The cover on the right flank of a robot's forearm keeps coolant off a belt drive and offers threads for cable brackets; 400 a year. With the wrist axis as datum, the flank's sealing rim runs from 37 mm ahead to 251 mm behind, up to 97 mm high, and is 5.5 mm wide. Five M3 threads lie 20 mm behind at ±31.5 mm, 112.5 mm behind at ±42.5 mm, and 245 mm behind on the centre line. A rubber seal lies between. Above the cover's joint face, the belt wheel on the wrist axis, 40 mm across, rises 7.2 mm, as does the motor's shaft 163 mm behind; the belt's two runs pass about 17 to 22 mm either side of centre. Brackets need four M4 threads, 8 mm deep, 230 and 40 mm behind the axis at ±10 mm. Sealing is to IP67.

A bowed shell with bosses inside and pads outside suits a casting, and 400 a year suits sand. I use A356 with a 3.5 mm wall, faced on the joint.

The crown is 11.7 mm high, which covers shaft and belt. Over the belt wheel the cast inside would be too low, so a pocket 42 mm across and 8.3 mm deep is milled there. It clears the wheel by 1 mm all round and 1.1 mm above, and leaves 3.4 mm of metal over its middle.

Two pads stand 13.2 mm above the joint for the brackets. Their M4 holes stay blind, because a through hole would be a leak. Each hole has a boss on the inside, 9 mm across at its tip, and the front pair fits between the runs of the belt.

The five M3 screws sit in 7.5 mm counterbores on 3 mm of metal, which gives their heads a flat seat on the bowed crown.

The part in CadQuery (millimetres):

```python
"""Right forearm cover."""

import math
import cadquery as cq

FOREARM_LENGTH = 431
STOCK = 2  # left on cast faces that are machined
G_QUARTER = 13.157  # ISO 228 G1/4
PITCH = {2.5: 0.45, 3: 0.5, 4: 0.7, 5: 0.8, 6: 1, 8: 1.25, 10: 1.5, G_QUARTER: 1.337, 14: 1.5, 16: 1}
CLEAR = {2.5: 2.9, 3: 3.4, 4: 4.5, 5: 5.5, 6: 6.6, 8: 9, 10: 11}
RUN_ON = 2.5  # pitches that a tap drill goes past the thread
FORE_HIGH = 48.5
FORE_WALL = 5.5
PRONG_OUTLINE = [(0, 0, 37), (-18, 137, -100), (-95, -71.5, 120)]
COVER_ROOT, COVER_CORNER, COVER_SHOULDER = -251, (-237, 16, 14), (-176, -71.5, 120)
FORE_SCREWS = [(-20, 31.5), (-112.5, 42.5), (-245, 0), (-112.5, -42.5), (-20, -31.5)]
COVER_PADS, COVER_PAD_HOLES, COVER_PAD_H = (201 - FOREARM_LENGTH, 201 + 190 - FOREARM_LENGTH), 20, 13.2
COVER_PAD_DEPTH, COVER_BOSS = 8, (9, 1.2)  # the holes are blind, in bosses; the front pair stands between the belt's runs
WHEEL_ROOM = (42, 8.3)
POST_FOOT = (16, 36, 4)
SHELL_HEIGHT, SHELL_REACH, SHELL_LIP, SHELL_WALL = 11.7, 30, 1.5, 3.5
SCREW_M, SCREW_SEAT, SCREW_SINK, SCREW_BOSS = 3, 3, 7.5, 10

PAD_POINTS = [(x, way * COVER_PAD_HOLES / 2) for x in COVER_PADS for way in (1, -1)]


def outline(circles, inset=0):
    """The wire of a band that runs anticlockwise round the circles (x, y, radius), moved in by inset."""
    circles = [(x, y, r - inset) for x, y, r in circles]
    runs = []
    for (x0, y0, r0), (x1, y1, r1) in zip(circles, circles[1:] + circles[:1]):
        a = math.atan2(y1 - y0, x1 - x0) - math.acos((r0 - r1) / math.hypot(x1 - x0, y1 - y0))
        out = cq.Vector(math.cos(a), math.sin(a), 0)
        runs.append((a, cq.Vector(x0, y0, 0) + out * r0, cq.Vector(x1, y1, 0) + out * r1))
    edges = []
    for (a, _, arrive), (_, leave, onward) in zip(runs[-1:] + runs, runs):
        tangent = cq.Vector(-math.sin(a), math.cos(a), 0)
        edges += [cq.Edge.makeTangentArc(arrive, tangent, leave), cq.Edge.makeLine(leave, onward)]
    return cq.Wire.assembleEdges(edges)


def both_sides(circles):
    """Completes a row of circles above the x axis with those below it."""
    return circles + [(x, -y, r) for x, y, r in circles[::-1] if y]


def bosses(points, d, low, high, draft=2):
    """Cast bosses, d across at low, and wider toward high."""
    cone = cq.Solid.makeCone(d / 2, d / 2 + (high - low) * math.tan(math.radians(draft)), high - low)
    return cq.Workplane(origin=(0, 0, low)).pushPoints(points).eachpoint(lambda place: cone.moved(place), True)


def point(d, angle=140):
    """The height of a drill's point."""
    return d / 2 / math.tan(math.radians(angle / 2))


def tapped(points, z, m, depth):
    """Blind tapped holes, down from z."""
    core, end = m - PITCH[m], depth + RUN_ON * PITCH[m]
    hole = (
        cq.Workplane("XZ")
        .polyline([(0, 0), (m / 2, 0), (m / 2, -depth), (core / 2, -depth), (core / 2, -end), (0, -end - point(core))])
        .close()
        .revolve(360, (0, 0), (0, 1))
        .val()
    )
    return cq.Workplane(origin=(0, 0, z)).pushPoints(points).eachpoint(lambda place: hole.moved(place), True)


def fore_outline(inset=0):
    """The side covers' outline; toward the crown it is scaled, as its root corners are too tight to be offset."""
    half = both_sides(PRONG_OUTLINE + [COVER_SHOULDER, COVER_CORNER])
    if inset <= FORE_WALL:
        return outline(half, inset)
    more, middle, length = inset - FORE_WALL, (COVER_ROOT + PRONG_OUTLINE[0][2]) / 2, (PRONG_OUTLINE[0][2] - COVER_ROOT) / 2 - FORE_WALL
    along, across = 1 - 0.85 * more / length, 1 - more / (FORE_HIGH - FORE_WALL)
    return outline(half, FORE_WALL).transformGeometry(
        cq.Matrix([[along, 0, 0, middle * (1 - along)], [0, across, 0, 0], [0, 0, 1, 0], [0, 0, 0, 1]])
    )


def crown(section, first, reach, lip, height):
    """A pillow that rises from its rim on an elliptical arc."""
    start, steps = math.radians(25), 6
    turns = [start + k * (math.radians(84) - start) / steps for k in range(steps + 1)]
    insets = [first + (reach - first) * (1 - math.cos(t) / math.cos(start)) for t in turns]
    heights = [lip + (height - lip) * (math.sin(t) - math.sin(start)) / (math.sin(turns[-1]) - math.sin(start)) for t in turns]

    def at(inset, z):
        return section(inset).moved(cq.Location(cq.Vector(0, 0, z)))

    pillow = cq.Solid.makeLoft([at(inset, z) for inset, z in zip(insets, heights)])
    rim = cq.Solid.makeLoft([at(first - 0.15, -STOCK), at(first, lip)], True)
    return cq.Workplane(obj=pillow).union(cq.Workplane(obj=rim))


# the casting's skin, with its pads
pads = (
    cq.Workplane(origin=(0, 0, 2))
    .pushPoints([(x, 0) for x in COVER_PADS])
    .slot2D(COVER_PAD_HOLES + POST_FOOT[0] + 1, POST_FOOT[0] + 1, 90)
    .extrude(COVER_PAD_H + STOCK - 2, taper=2)
)
skin = crown(fore_outline, 0.1, SHELL_REACH, SHELL_LIP, SHELL_HEIGHT).union(pads)

# the room inside, less the bosses
room = (
    crown(fore_outline, FORE_WALL, SHELL_REACH, 0.5, SHELL_HEIGHT - SHELL_WALL)
    .cut(bosses(FORE_SCREWS, SCREW_BOSS, -STOCK, SHELL_HEIGHT))
    .cut(bosses(PAD_POINTS, COVER_BOSS[0], COVER_BOSS[1], COVER_BOSS[1] + SHELL_HEIGHT))
)

# cores the skin, faces the joint and the pads, and sinks the screws
cover = (
    skin.cut(room)
    .intersect(cq.Workplane().box(1000, 1000, COVER_PAD_H, centered=(True, True, False)))
    .cut(cq.Workplane(origin=(0, 0, SCREW_SEAT)).pushPoints(FORE_SCREWS).circle(SCREW_SINK / 2).extrude(SHELL_HEIGHT))
    .cut(cq.Workplane().pushPoints(FORE_SCREWS).circle(CLEAR[SCREW_M] / 2).extrude(SCREW_SEAT))
    .cut(tapped(PAD_POINTS, COVER_PAD_H, 4, COVER_PAD_DEPTH))
    .cut(cq.Workplane().circle(WHEEL_ROOM[0] / 2).extrude(WHEEL_ROOM[1]))
)

result = cover
```
